Each leg of a four-wheel rover hangs on two parallel links. This part is the straight member of the upper one, between two clamps that carry the pivots.

The pivots are 272 mm apart. Measured from its own pivot, each clamp has a square socket of 20.2 mm whose floor is at 40 mm and whose mouth is at 82 mm. Two M5 bolts cross each socket at 51 and 66 mm, parallel to the pivot axis and on the socket's centre line.

In the worst case the link carries 310 N along its length. A rock against the wheel also pushes the far pivot sideways, along the pivot axis, with 150 N, while the clamp at the body holds the link like a cantilever.

The legs work outdoors in dust and sand. Keep it light, since the rover has a mass limit. We build four a year.

The sockets are square, so a 20 mm square tube fills them with 0.1 mm a side and cannot turn. Its length follows from the socket floors: 272 - 2 × 40 = 192 mm. I saw it from stock 6063-T6, drill it in a jig and deburr its ends and holes, since a burr would not pass the 0.1 mm. There is no other work on it.

Four 5.5 mm holes run right through, at 70 and 85 mm either side of the middle.

The sideways push governs. It bends the tube about its upright axis, so the drilled walls are the ones under most stress. At the bolt nearest the socket's mouth the lever is 272 - 66 = 206 mm, which gives 30,900 N mm. With a 2 mm wall, less the holes, the section modulus is about 610 mm³, so the stress is 51 MPa. The 310 N along the tube adds less than 3. That leaves ample reserve for harder knocks.

The model, in CadQuery:

```python
"""Link tube. The origin is its middle, 136 mm from either pivot; x runs along the tube, y along the pivot axis."""

import cadquery as cq

BOTH = (-1, 1)
CLEAR = {3: 3.4, 4: 4.5, 5: 5.5, 6: 6.6}  # ISO 273 clearance holes
TUBE = 20  # side of the square tube
LINK_WALL = 2

LINK = 272
CLAMP_BOLTS = (51, 66)
SOCKET_START = 40
LINK_TUBE = LINK - 2 * SOCKET_START


def across(xs, d):
    """Holes along y through a tube that lies along x."""
    return cq.Workplane("XZ").pushPoints([(x, 0) for x in xs]).circle(d / 2).extrude(TUBE, both=True)


def make_link_tube():
    tube = (
        cq.Workplane("YZ")
        .rect(TUBE, TUBE)
        .rect(TUBE - 2 * LINK_WALL, TUBE - 2 * LINK_WALL)
        .extrude(LINK_TUBE / 2, both=True)
    )
    return tube.cut(across([s * (LINK / 2 - x) for x in CLAMP_BOLTS for s in BOTH], CLEAR[5]))


result = make_link_tube()
```
